An operating tabletop slides onto this part from the leg end and is latched there; underneath, the part is tilted by struts. Origin: middle of its top face; y toward the patient's trunk.

- Tabletop: lies on the top face. Two guides, 300.2 apart, hook 12 mm under the side edges. Stop pins meet the leg-end edge at y −140.
- Latches: a 10 mm pin enters each side edge by 10 mm at y 85, 13 below the top face. An M8 proximity switch must see each pin's tip from behind.
- Tilt joint below: two feet with M10 threads at x ±18, y ±53.
- Struts below: three brackets at (0, 98), (0, −98) and (98, 0), each with four 9 mm holes, 58 × 26 apart, the long side square to the radius.
- Load: 2.2 kN m in pitch, normally 11 kN on each of two struts, at worst 22 kN on one.
- The top comes off at each move between rooms. 60 a year.

The plate is both slide and structure, so I mill it from 6061-T6 and hard anodise it against wear.

It measures 300 × 280 × 20 mm. The width leaves 0.1 mm to each guide. The thickness comes from the fixings. The M10 heads need counterbores 11 mm deep to stay below the sliding face, which leaves 9 mm under them. The latch holes also have to fit in the edge. The struts' M8 screws get threads through the full 20 mm. If one strut carries all, each of its four screws takes 22 / 4 = 5.5 kN.

The latch holes are 10.5 mm wide, a little more than the pins, so small errors in the guides don't jam them. They are 14 mm deep. Behind each, a window of 50 × 32 mm gives room for the switch, which screws into the wall that is left and looks at the pin's tip.

The part in build123d (millimetres):

```python
"""Head plate. x and y are as in the brief, but z counts from the floor: the top face lies at z 735."""

from build123d import *

THREAD = {3: (0.5, 2.5, 3.4), 4: (0.7, 3.3, 4.5), 5: (0.8, 4.2, 5.5), 6: (1, 5, 6.6), 8: (1.25, 6.8, 9), 10: (1.5, 8.5, 11), 12: (1.75, 10.2, 13.5), 16: (2, 14, 17.5)}
CAP_HEAD = {3: (5.5, 3, 2.5), 4: (7, 4, 3), 5: (8.5, 5, 4), 6: (10, 6, 5), 8: (13, 8, 6), 10: (16, 10, 8)}  # ISO 4762
PIN_TRAVEL = 10
PILLAR_WIDTHS = (80, 104, 128)
LUG = (60, 25)
LUG_H = 42
CROSS_W = 80
LUG_SCREW = 18
HEAD_PLATE, HEAD_PLATE_Z = (300, 280, 20), 715
CLEVIS_H = 34
CLEVIS_SCREWS = (29, 13)
GUIDE_W = 26
TOP_LATCH_Y = 85
TOP_LATCH_HOLE = 10.5
SWITCH_WINDOW = ((62, 112), 32)
UP = (0, 0, 1)
DOWN = (0, 0, -1)
RIGHT = (1, 0, 0)
FRONT = (0, -1, 0)
HIGH = (Align.CENTER, Align.CENTER, Align.MAX)
CUT = Mode.SUBTRACT
HERE = Location()


def both(v):
    return (-v, v)


def span(size, middle=0):
    return (middle - size / 2, middle + size / 2)


def spot(x, y, z, way=UP):
    return Location(Plane((x, y, z), z_dir=way))


def grid(xs, ys, z, way=UP):
    return [spot(x, y, z, way) for x in xs for y in ys]


def on(frames, places):
    return [f * p for f in frames for p in places]


def raised(places, by):
    return on(places, [Pos(0, 0, by)])


def flipped(places):
    return on(places, [Rot(180, 0, 0)])


def box(xs, ys, zs, r=0, mode=Mode.ADD, at=HERE):
    """A block between limits, its upright corners rounded by r."""
    with BuildSketch(Plane(at * Pos(sum(xs) / 2, sum(ys) / 2, min(zs)))) as plan:
        RectangleRounded(abs(xs[1] - xs[0]), abs(ys[1] - ys[0]), r) if r else Rectangle(abs(xs[1] - xs[0]), abs(ys[1] - ys[0]))
    extrude(plan.sketch, abs(zs[1] - zs[0]), mode=mode)


def turned(points, at=HERE, mode=Mode.ADD, arc=360):
    """A body of revolution about z from its (r, z) outline."""
    with BuildSketch(Plane(at * Location(Plane.XZ))) as half:
        Polygon(*points, align=None)
    revolve(half.sketch, Axis(at.position, Plane(at).z_dir), arc, mode=mode)


def hole(d, depth, places, above=0):
    with Locations(*raised(places, above)):
        Cylinder(d / 2, depth + above, align=HIGH, mode=CUT)


def drilled(d, depth, places):
    """A blind hole with the drill's point."""
    for at in places:
        turned([(0, 0), (d / 2, 0), (d / 2, -depth), (0, -depth - 0.3 * d)], at, CUT)


def tapped(m, depth, places, blind=True, above=0):
    hole(m, depth, places, above)
    if blind:
        hole(THREAD[m][1], depth + 3 * THREAD[m][0], places)


def cleared(m, depth, places, sunk=0, above=0):
    hole(THREAD[m][2], depth, places, above)
    if sunk:
        hole(CAP_HEAD[m][0] + 2, sunk, places)


ROLL_Z = HEAD_PLATE_Z - LUG_H
LUG_AT = CROSS_W / 2 + 0.5
ROLL_LUGS = [Location(Plane((0, s * LUG_AT, ROLL_Z), (s, 0, 0), (0, s, 0))) for s in (1, -1)]
LUG_FOOT = [spot(x, -LUG_H, LUG[1] / 2, FRONT) for x in both(LUG_SCREW)]
STRUT_R = PILLAR_WIDTHS[2] / 2 + CLEVIS_H
STRUT_TURNS = [HERE, Rot(0, 0, -90), Rot(0, 0, 180)]
TOP_CLEVISES = on(STRUT_TURNS, [Location(Plane((0, STRUT_R, HEAD_PLATE_Z), RIGHT, DOWN))])
CLEVIS_HOLES = grid(both(CLEVIS_SCREWS[0]), both(CLEVIS_SCREWS[1]), 0)
SADDLE_Z = HEAD_PLATE_Z + HEAD_PLATE[2]
GUIDE_X = HEAD_PLATE[0] / 2 + 0.1
TOP_LATCH_Z = HEAD_PLATE_Z + HEAD_PLATE[2] / 2 - 3
TOP_LATCHES = [spot(s * (GUIDE_X + GUIDE_W), TOP_LATCH_Y, TOP_LATCH_Z, (s, 0, 0)) for s in (1, -1)]
TOP_SWITCHES = raised(TOP_LATCHES, SWITCH_WINDOW[0][1] - GUIDE_X - GUIDE_W)  # where their threads leave the windows

w, d, t = HEAD_PLATE
with BuildPart() as plate:
    box(span(w), span(d), (HEAD_PLATE_Z, SADDLE_Z), 24)
    hole(50, t, [Pos(0, 0, SADDLE_Z)])
    cleared(10, t, raised(on(ROLL_LUGS, LUG_FOOT), t), sunk=11)
    tapped(8, t, on(TOP_CLEVISES, CLEVIS_HOLES), blind=False)
    for s in both(1):
        box([s * x for x in SWITCH_WINDOW[0]], span(SWITCH_WINDOW[1], TOP_LATCH_Y), (HEAD_PLATE_Z, SADDLE_Z), 9, CUT)
    drilled(TOP_LATCH_HOLE, PIN_TRAVEL + 4, raised(TOP_LATCHES, w / 2 - GUIDE_X - GUIDE_W))
    tapped(8, w / 2 - SWITCH_WINDOW[0][1], flipped(TOP_SWITCHES), blind=False)

result = plate.part
```
